A 12 kg jack is carried by a strap that swings on two pivots, one on each side of its round reservoir. This part is the pivot.

Requirements, measured outward from the reservoir's surface:
- the reservoir is mild steel, 2 mm thick and 110 mm across, and holds oil, so its wall must not be pierced
- the strap lies from 0.5 to 3 mm and has a 6.4 mm hole
- the strap must swing freely and never come off
- allow for a jerk of three times the weight, shared by both pivots
- the pivot is painted together with the reservoir
- 40,000 a year

Because the wall must stay whole, the stud is welded on by its flat end. That calls for a low-carbon steel, and C10C both welds and cold heads well. Heading makes the part in one go with no chips, which suits 40,000 a year.

The shank is 6 mm across, for 0.4 mm of play in the strap's hole. It is 3.5 mm long, so the head stands 0.5 mm clear of the strap and leaves room for paint. The head is 10 mm across, 3.6 mm more than the hole, and 2 mm high with a rounded edge.

Strength doesn't decide the size. A jerk of 3 × 118 N puts 177 N on each stud, which is 6 MPa of shear in 28 mm².

The part in OpenSCAD (millimetres):

```openscad
// Handle stud. z = 0 is the underside of the head; the reservoir's surface is at z = -3.5, and outward is +z.

$fn = 96;

STUD_D = 6;
STUD_L = 3.5;
STUD_HEAD = 10;
STUD_HEAD_H = 2;

d = STUD_D;
length = STUD_L;
head = STUD_HEAD;
height = STUD_HEAD_H;

module pin() {
    fillet = height / 3;
    steps = $fn / 4;

    rotate_extrude()
        polygon(concat(
            [[0, -length], [d / 2, -length], [d / 2, 0], [head / 2, 0]],
            [for (i = [0 : steps])
                let (a = 90 * i / steps)
                [head / 2 - fillet + fillet * cos(a), height - fillet + fillet * sin(a)]],
            [[0, height]]
        ));
}

pin();
```
